- Job: upper half of the housing of a toy's geared drive unit; 60,000 a year.
- Datum: output axis at mid-width; x left, y back, z up, mm.
- Lower half: meets at z 0, x ±10, y -20 to 60. Tapping screws 2.2 x 9.5 from below at (0,-13), (-5.7,31.9), heads seated at z -4.5.
- Toy's chassis: underside z 10, 6.4 square sockets at (5,55), (-5,25), (-5,15), (-5,-15).
- Motor: 15.5 can, 12 across its flats in x, y 35.9–54.5, axis x 2.2, z 0, with 5 mm end bosses.
- Gear pins 1.5, along x from -7.1 to 8.9, at y 9, 18, 27. Gears, radius up to 7.5: x -0.8–5.3, 1.7–7.8, -2.65–7.8.
- Output shaft: 3 mm, through both sides, pushed 50 N either way. Collar 6, face x 2.6; shoulder 4, x -8.4; clutch, radius 7.2, between.
- Two 1.3 mm wires leave at the rear; no tug may reach the motor.

Every axis lies at z 0, so each seat can be half a bore, open at the seam and flared there. The axes are laid in and this half closes over them. I mould it in ABS with 1.5 mm side walls and a 1.4 mm roof; that leaves 8.6 mm of height for the 7.75 mm radius of the can.

Ribs hang from the roof to hold the pins and keep each gear to 0.1 mm of end play a side. The can's flats sit between matching faces, which stop it turning. The shaft's collar bears on a 1.2 mm rib with a buttress behind it, and its shoulder on the side wall.

Two screw bosses reach 3 mm below the seam. They enter the lower half first and line it up before any rib meets a gear's hub. At the rear the wires turn round a baffle into a channel 1.1 mm wide, which pinches them.

On top stand four studs, 6.48 mm square and 4.4 mm high. Their 1.5-degree taper lets all four be pressed home together.

The part in CadQuery (millimetres):

```python
"""Upper housing."""

from math import radians, tan
import cadquery as cq

DRAFT = 0.5
SLOPE = tan(radians(DRAFT))
EDGE_R, INSIDE_R, CORNER_R, LEAD_IN = 0.5, 0.4, 0.8, 0.3  # CORNER_R: where walls meet inside, half their thickness
GRIP = 6.4
STUD = GRIP + 0.08  # twice the 0.04 that blocks are held to; the socket's ribs and walls give
STUD_DRAFT = 1.5  # studs that go in four at a time grip only near their root, so that a child can press them home
STUD_CORE = 4
PILOT_D = 1.8
PILOT_BOSS_D = 4.6
WALL = 1.5
THIN_WALL = 1.2
UNIT_X, UNIT_Y0, UNIT_Y1, UNIT_Z = 10, -20, 60, 10
UNIT_ROOF, SEAM_BREAK = 1.4, 0.2
GROOVE_Y, GROOVE_Z = 57.5, 1.55
UNIT_ROOM_X, UNIT_ROOM_Y1, UNIT_ROOM_Z = UNIT_X - WALL, GROOVE_Y - THIN_WALL, UNIT_Z - UNIT_ROOF
UNIT_STUDS, UNIT_STUD_H = [(5, 55), (-5, 25), (-5, 15), (-5, -15)], 4.4
UNIT_SCREWS = [(0, -13), (-5.7, 31.9)]
SPIGOT_H = 3
RIB_T, PIN_RIB_W, END_PLAY = 1, 3, 0.1  # at the seam
LEAD_WAY = 1.4
LEAD_GRIP = 1.1
BAFFLE_YS = (52.1, 54.7)
LEAD_X = LEAD_WAY / 2 - UNIT_ROOM_X
GRIP_LEAD_X = LEAD_X + LEAD_WAY / 2 + RIB_T + LEAD_GRIP / 2
MOTOR_X, MOTOR_Y, MOTOR_D, MOTOR_FLATS, MOTOR_L = 2.2, 35.9, 15.5, 12, 18.6  # size 030 can
MOTOR_BOSS_D = 5
MOTOR_BOSS_H = 1.2
CRADLE_YS = (40, 50)
MODULE = 0.5
PINION_TEETH, WHEEL_TEETH = 9, 27  # a crown stage and three spur stages
PINION_TIP_R = 2.9
WHEEL_TIP_R = 7.15
TIP_CLEAR = 0.15
CENTRES = MODULE * (PINION_TEETH + WHEEL_TEETH) / 2
STAGE_STEP = 2.5
COMPOUND_L = 6.1
CROWN_DISC = 1
CROWN_HUB_H = 0.8
PIN_D = 1.5
PIN_L = 16
PIN_SEAT_D = 1.52
PIN_X = 8.9
TRAIN_X = 7.8  # where the first two gears end; the train steps toward -x
CROWN_X = MOTOR_X - PINION_TIP_R - TIP_CLEAR - CROWN_DISC - CROWN_HUB_H
CROWN_L = TRAIN_X - CROWN_X
GEAR_SEATS = [(TRAIN_X, 3 * CENTRES, CROWN_L), (TRAIN_X, 2 * CENTRES, COMPOUND_L), (TRAIN_X - STAGE_STEP, CENTRES, COMPOUND_L)]
SHAFT_D = 3
SEAT_D = 3.12
COLLAR_X = 2.6
COLLAR_D = 6
BARREL_D = 4


def rect(x0, x1, y0, y1, z, r=0):
    """A rectangle at height z."""
    plane = cq.Workplane("XY", origin=((x0 + x1) / 2, (y0 + y1) / 2, z))
    if r:
        return plane.placeSketch(cq.Sketch().rect(x1 - x0, y1 - y0).vertices().fillet(r))
    return plane.rect(x1 - x0, y1 - y0)


def pad(x, y, wide, long, z, r=0):
    return rect(x - wide / 2, x + wide / 2, y - long / 2, y + long / 2, z, r)


def stud_core(height):
    core = pad(0, 0, STUD_CORE, STUD_CORE, height, 1).extrude(-height, taper=DRAFT)
    return core.faces("<Z").edges().fillet(CORNER_R)


def stud(height, lean):
    part = pad(0, 0, STUD, STUD, 0).extrude(height, taper=lean)
    return part.faces(">Z").edges().chamfer(LEAD_IN).cut(stud_core(height))


def pilot_boss(height):
    """A boss for a tapping screw that hangs from a roof at that height; its free end lies on z = 0."""
    outer, inner, floor = PILOT_BOSS_D / 2, PILOT_D / 2, height - 0.3
    profile = [(inner + LEAD_IN / 2, 0), (outer - LEAD_IN, 0), (outer, LEAD_IN), (outer + height * SLOPE, height), (0, height), (0, floor), (inner - floor * SLOPE, floor), (inner, LEAD_IN / 2)]
    return cq.Workplane("XZ").polyline(profile).close().revolve(360, (0, 0, 0), (0, 1, 0))


def along_x(x, y):
    return cq.Workplane("YZ", origin=(x, y, 0))


def unit_room():
    room = rect(-UNIT_ROOM_X, UNIT_ROOM_X, UNIT_Y0 + WALL, UNIT_ROOM_Y1, 0, 0.7).extrude(UNIT_ROOM_Z, taper=DRAFT)
    room = room.faces(">Z").edges().fillet(INSIDE_R)
    return room.union(rect(-UNIT_ROOM_X, UNIT_ROOM_X, GROOVE_Y, UNIT_Y1 - THIN_WALL, 0).extrude(UNIT_ROOM_Z, taper=DRAFT))


def seam_rib(x0, x1, y0, y1, lead=None):
    """A rib that has these bounds at the seam; lead: the side, as (x, y), whose edge there has a lead-in."""
    more = UNIT_ROOM_Z * SLOPE
    rib = rect(x0 - more, x1 + more, y0 - more, y1 + more, UNIT_ROOM_Z).extrude(-UNIT_ROOM_Z, taper=DRAFT)
    if lead:
        u, v = lead
        edge = cq.Plane(origin=((x0 + x1 + u * (x1 - x0)) / 2, (y0 + y1 + v * (y1 - y0)) / 2, 0), xDir=(u, v, 0), normal=(-v, u, 0))
        wedge = cq.Workplane(edge).polyline([(-LEAD_IN, 0), (LEAD_IN, -2 * LEAD_IN), (LEAD_IN, 2 * LEAD_IN)]).close()
        rib = rib.cut(wedge.extrude(2 * UNIT_X, both=True))
    return rib


def housing_ribs():
    """The bounds and lead-in of each rib."""
    left, right, rear, wall = (1, 0), (-1, 0), (0, 1), UNIT_ROOM_X + 0.5
    ribs = []
    for x, y, long in GEAR_SEATS:  # at both ends of each gear, and a stop for its pin; the crown's rib runs on to the screw boss
        y0, y1, near, far = y - PIN_RIB_W / 2, y + PIN_RIB_W / 2, x + END_PLAY, x - long - END_PLAY
        ribs += [(near, near + RIB_T, y0, y1, right), (far - RIB_T, far, y0, UNIT_SCREWS[1][1] if long == CROWN_L else y1, left),
                 (-wall, PIN_X - PIN_L - END_PLAY, y - RIB_T / 2, y + RIB_T / 2)]
    # The shaft's collar bears on a buttressed rib, its other shoulder on the wall: they take the push of fitting a wheel
    thrust = COLLAR_X + END_PLAY
    ribs += [(thrust, thrust + THIN_WALL, -COLLAR_D / 2 - 0.4, CENTRES - WHEEL_TIP_R - 0.45, right), (thrust + 0.6, wall, -RIB_T / 2, RIB_T / 2)]
    # Before, round and behind the motor
    ribs += [(-wall, wall, MOTOR_Y - 0.05 - RIB_T, MOTOR_Y - 0.05, rear), *[(-wall, wall, y - RIB_T / 2, y + RIB_T / 2) for y in CRADLE_YS],
             (MOTOR_X + 3.3, MOTOR_X + 3.3 + RIB_T, MOTOR_Y + MOTOR_L + 0.05, UNIT_ROOM_Y1 + 0.5, (0, -1))]
    # Strain relief: the lead turns right round one baffle, and is then pinched between this and a second, core above core
    x0, x1 = GRIP_LEAD_X - LEAD_GRIP / 2, GRIP_LEAD_X + LEAD_GRIP / 2
    return ribs + [(x0 - RIB_T, x0, BAFFLE_YS[0], UNIT_ROOM_Y1 + 0.5, left), (x1, x1 + RIB_T, CRADLE_YS[1], BAFFLE_YS[1], right)]


def housing_half():
    """What the upper and the lower half share. Every seat is split by the seam, and flared there."""
    half = rect(-UNIT_X, UNIT_X, UNIT_Y0, UNIT_Y1, 0, 0.7).extrude(UNIT_Z, taper=DRAFT)
    half = half.faces(">Z").edges().fillet(EDGE_R)
    half = half.faces("<Z").edges().chamfer(SEAM_BREAK)
    half = half.cut(unit_room())
    half = half.cut(rect(-UNIT_X - 1, UNIT_X + 1, GROOVE_Y, UNIT_Y1 + 1, 0).extrude(GROOVE_Z))  # groove for the lead
    half = half.cut(pad(LEAD_X, UNIT_ROOM_Y1 + 0.3, LEAD_WAY, 2 * THIN_WALL + 0.2, 0).extrude(LEAD_WAY))
    for rib in housing_ribs():
        half = half.union(seam_rib(*rib))

    motor = cq.Workplane("XZ", origin=(MOTOR_X, MOTOR_Y, 0))
    flats = [(s * (MOTOR_FLATS / 2 + 0.1 - 2 * SLOPE * z), z) for s, z in ((1, 0), (1, 8), (-1, 8), (-1, 0))]
    can = motor.circle(MOTOR_D / 2 + 0.03).extrude(-MOTOR_L)
    can = can.intersect(cq.Workplane("XZ", origin=(MOTOR_X, MOTOR_Y, 0)).polyline(flats).close().extrude(-MOTOR_L))  # the can's flats keep it from turning
    half = half.cut(can)
    boss = cq.Workplane("XZ", origin=(MOTOR_X, MOTOR_Y, 0)).circle(MOTOR_BOSS_D / 2 + 0.02)
    half = half.cut(boss.extrude(MOTOR_BOSS_H + 0.1, both=True))

    for _, y, _ in GEAR_SEATS:
        half = half.cut(along_x(PIN_X - PIN_L / 2, y).circle(PIN_SEAT_D / 2).extrude(PIN_L / 2 + END_PLAY, both=True))
        flare = pad(PIN_X - PIN_L / 2, y, PIN_L + 2 * END_PLAY + 2 * LEAD_IN, PIN_D + 0.5, 0)
        half = half.cut(flare.extrude(LEAD_IN + 0.05, taper=45))

    half = half.cut(along_x(0, 0).circle(SEAT_D / 2).extrude(UNIT_X + 0.5, both=True))
    half = half.cut(along_x(UNIT_ROOM_X + 0.1, 0).circle(SHAFT_D / 2 + 0.2).extrude(-UNIT_ROOM_X))  # the shaft runs free of the thrust rib
    for wide, long in ((2 * UNIT_X + 2, SEAT_D + 2 * LEAD_IN), (2 * (UNIT_ROOM_X + LEAD_IN), BARREL_D + 1)):
        half = half.cut(pad(0, 0, wide, long, 0).extrude(LEAD_IN + 0.05, taper=45))
    return half


def make_upper_housing():
    upper = housing_half()
    for x, y in UNIT_SCREWS:  # the bosses enter the lower half before any rib meets a hub, and locate it
        upper = upper.union(pilot_boss(UNIT_ROOM_Z + SPIGOT_H).translate((x, y, -SPIGOT_H)))
    x, y = UNIT_SCREWS[1]
    for tie in ((-UNIT_ROOM_X - 0.5, x - 1.5, y - 1.1, y + 1.1), (x - 0.9, x + 0.9, y + 1.5, MOTOR_Y - 0.5)):
        upper = upper.union(rect(*tie, UNIT_ROOM_Z).extrude(-UNIT_ROOM_Z, taper=DRAFT))
    for x, y in UNIT_STUDS:
        upper = upper.union(stud(UNIT_STUD_H, STUD_DRAFT).translate((x, y, UNIT_Z)))
    return upper


result = make_upper_housing()
```
